Background: a slide's carriage is pulled by a stack of ring magnets that rides on a fixed tube. This part holds the stack together inside the carriage.

- Contents, in line: a plastic ring 14.1 OD x 6.5, the stack 14.0 OD x 19.5, and a second ring like the first.
- Around it: a 17.0 mm bore in the carriage, with steel washers 33.0 mm apart at its ends.
- The carriage can drop 0.1 mm against the tube under load, and has 0.03 mm of bearing play. None of that may press on the tube.
- Thrust along the axis: 19.6 N rated, about 45 N at most.
- It must not draw the magnets' field away from the tube.
- The stack's length scatters by a few tenths.

Make 3,000 a year.

Steel here would short the magnets' field, so the sleeve is aluminium, turned and bored from drawn tube.

The outside is 16.5 mm. In the 17 mm bore that gives 0.25 mm of float all round, about twice the 0.13 mm that sag and play use, so the carriage's load stays off the tube.

The inside is 14.2 mm, an easy slide for the 14.1 mm rings and the 14.0 mm stack, which it keeps in line. The wall comes to 1.15 mm, and it carries little, since the thrust passes mostly from the stack through the rings to the washers.

Stack and rings add up to 32.5 mm, so the sleeve is 32.5 long. That leaves 0.5 mm between the washers for the stack's scatter. All edges have 0.3 mm chamfers, which help the rings in and the sleeve into the carriage.

CAD program (build123d, mm):

```python
"""Sleeve."""

from build123d import *

CARRIAGE_L = 40
EDGE = 0.3
CLIP_EDGE = 1.5
CLIP_T = 1
SPACER_T = 1
SPACER_X = CARRIAGE_L / 2 - CLIP_EDGE - CLIP_T - SPACER_T
SLEEVE_OD, SLEEVE_ID = 16.5, 14.2  # the sleeve floats, so that the carriage's guide shafts take the load, not the tube
SLEEVE_END_PLAY = 0.5  # room for the stack's scatter; rubber wipers in the rings' outer ends take up the play
SLEEVE_L = 2 * SPACER_X - SLEEVE_END_PLAY
od = SLEEVE_OD
bore = SLEEVE_ID
length = SLEEVE_L
edge = EDGE

with BuildPart() as piece:
    with BuildSketch():
        Circle(od / 2)
        Circle(bore / 2, mode=Mode.SUBTRACT)
    extrude(amount=length)
    if edge:
        chamfer(piece.edges().filter_by(GeomType.CIRCLE), edge)

result = piece.part
```
